When the cover of an oil-filled tank is bolted down, something solid must stop it before the rubber gasket is crushed. This part does so along one long side.

- It stands on a flat steel flange, 998 mm long at its outer edge, and the flat cover lands on it.
- The nitrile gasket is 8 mm thick when free and must be squeezed by 20 to 30%.
- The gasket's outer edge lies 9 mm inside the flange's outer edge. The part must not touch the free gasket or overhang the flange.
- At least 40 mm at each end of the flange stays open, so that the gasket can be seen at the corners during the yearly look.
- Ten M10 bolts of class 8.8 pull the cover down along this side, each with up to 26 kN.
- Outdoors, with rain.
- Two per tank, 1200 a year.

The height is what matters: 6 mm squeezes the 8 mm gasket by 2 mm, or 25%, the middle of the allowed range. Square S235 bar of 6 x 6 mm has that height as bought, so it is only sawn to length. It is welded to the flange and painted with the tank.

Set flush with the flange's outer edge, a 6 mm width leaves 3 mm to the free gasket. The length is 906 mm, which leaves 46 mm open at each end.

Even if the gasket carried nothing, the ten bolts would press on the bar with 260,000 / (906 x 6) = 48 MPa. Gathered on a third of that length, near the bolts, it would be 143 MPa, still below the 235 MPa yield, so the bar keeps its height.

The part in FreeCAD (millimetres):

```python
"""Long stop bar."""

import FreeCAD as App
import Part
from FreeCAD import Vector

SQUEEZED = {2: 1.6, 3: 2.4, 4: 3.2, 5: 4, 8: 6, 10: 8}
COVER_SEAL = 8
TANK_L = 910
RIM_W = 50
RIM_T = 6
STOP_BAR, STOP_SHORT = SQUEEZED[COVER_SEAL], 46  # the stop bars limit the squeeze, and leave the gasket bare at the corners
COVER_L = TANK_L + 2 * (RIM_W - RIM_T)
length = COVER_L - 2 * STOP_SHORT
width = STOP_BAR
height = STOP_BAR

result = Part.makeBox(length, width, height, Vector(-length / 2, -width / 2, 0))
Part.show(result)
```
